A standard servo hangs inside a cover, and its lead leaves the case at the front end, just where bosses for the two front lugs would hang; this part holds those lugs instead and leaves the lead free. From the midpoint between the lug holes, on the lugs' upper face, the holes lie 5 mm to each side, the lugs are 2.5 mm thick, the case begins 3.8 mm behind and the cover's wall 5.5 mm in front, the lead comes out 22 mm above, and two cover bosses with pilots for 2.9 mm screws end 16 mm to each side and 2.5 mm above. The servo's 0.4 N m works through a pin on its arm, 14 mm in front of its shaft. With the arm straight ahead the pin stands right under that midpoint, 33 mm below it, so the two front lugs take its whole push of 29 N sideways, in either direction. The pin turns a fork that pivots 34 mm in front of the shaft. At the fork's full 20 degrees the arm stands at 36 degrees and pushes aslant, with 51 N: 48 N sideways, of which the front lugs take 43 N, and 18 N fore and aft; the yearly need is 5,000.

The cover's bosses stand 32 mm apart and the lugs' holes 10 mm, so a bar must bridge the two. It is an ABS moulding, 38.4 mm long, 6.4 wide and 2.5 thick, which fills the step between lugs and bosses exactly. At 6.4 mm wide it stays 0.6 mm off the servo's case.

Two 3.2 mm holes at the ends take the screws into the cover. In the middle, two 5.8 mm bosses rise to 7.5 mm. A 2.9 x 9.5 screw passes the 2.5 mm lug and has 7 mm left, all of it in plastic. The bosses end more than 10 mm below the point where the lead leaves the case. A 1.6 mm rib ties them together against the 43 N sideways. At the fork's full turn the 48 N, 33 mm below the lugs, also tips the servo sideways with 1.6 N m, which is 50 N at each of the rail's end screws if the rear lugs take none of it; the 18 N fore and aft adds 6 N. These 56 N, 8.1 mm from the bosses, make 450 N mm, or 68 MPa in the 6.4 x 2.5 mm section, and ABS yields at 40 MPa or so. The rear lugs help, but how much hangs on the cover's roof, so the rail as drawn is too weak. Its rib, now 10 mm long, must run on to 12.5 mm each side of the middle, 0.6 mm short of the cover's 5.8 mm bosses. With the rib's 4 mm of height the section beside the bosses then bears 32 MPa, and the bare ends beyond the rib 29 MPa. The pilot holes run right through, so one pin forms each. The rail is screwed to the servo first, and both then go into the cover as one.

The part in build123d (millimetres):

```python
"""Servo rail."""

import math
from build123d import *

WALL = 2.5
DRAFT = 1
RIB_DRAFT = 0.6
PILOT = {2.2: 1.8, 2.9: 2.4, 3.5: 2.9, 4.2: 3.5}  # at the mouth, for thread-forming screws in plastic
SCREW_HOLE = 3.2
RIB_T = 1.6
SERVO_HOLES = (10, 48)
SERVO_RAIL_X, SERVO_RAIL_W, SERVO_RAIL_H = 16, 6.4, 7.5  # the rail takes the servo's front lugs, so that no boss stands in the lead's way


def rise(run, angle):
    return run * math.tan(math.radians(angle))


def level(z):
    return Plane.XY.offset(z)


def pair(u, v):
    return [(-u, v), (u, v)]


def drafted(part, amount, angle=DRAFT, mode=Mode.ADD):
    """Extrudes the pending sketch with its sides leaning in by the angle (out, if it is negative)."""
    plane = part.pending_face_planes[0]
    root = Plane(plane.origin, z_dir=plane.z_dir * math.copysign(1, amount))
    solids = extrude(amount=amount, mode=Mode.PRIVATE).solids()
    add([s.draft([f for f in s.faces() if abs(f.normal_at().dot(root.z_dir)) < 0.5], root, angle) for s in solids], mode=mode)


def posts(plane, spots, d, amount, angle=RIB_DRAFT, mode=Mode.ADD):
    """Round bosses, d across on the plane, that narrow by the angle."""
    way, tip = plane.z_dir * math.copysign(1, amount), d / 2 - rise(abs(amount), angle)
    roots = [Plane(plane.from_local_coords(spot), z_dir=way) for spot in spots]
    add([Solid.make_cone(d / 2, tip, abs(amount), r) if angle else Solid.make_cylinder(d / 2, abs(amount), r) for r in roots], mode=mode)


def holes(plane, spots, d, amount, angle=0):
    posts(plane, spots, d, amount, angle, Mode.SUBTRACT)


def pilots(plane, spots, screw, amount):
    """Pilot holes with a lead-in for thread-forming screws."""
    holes(plane, spots, PILOT[screw], amount, RIB_DRAFT)
    holes(plane, spots, PILOT[screw] + 0.7, math.copysign(0.5, amount), 45)


lug_screws = pair(SERVO_HOLES[0] / 2, 0)
with BuildPart() as rail:
    with BuildSketch():
        SlotCenterToCenter(2 * SERVO_RAIL_X, SERVO_RAIL_W)
        with Locations(pair(SERVO_RAIL_X, 0)):
            Circle(SCREW_HOLE / 2, mode=Mode.SUBTRACT)
    extrude(amount=WALL)
    with BuildSketch(level(WALL)):  # a rib ties the two bosses
        Rectangle(SERVO_HOLES[0], RIB_T)
    drafted(rail, SERVO_RAIL_H - WALL - 1)
    posts(level(WALL), lug_screws, 5.8, SERVO_RAIL_H - WALL)
    pilots(level(0), lug_screws, 2.9, SERVO_RAIL_H)

result = rail.part
```
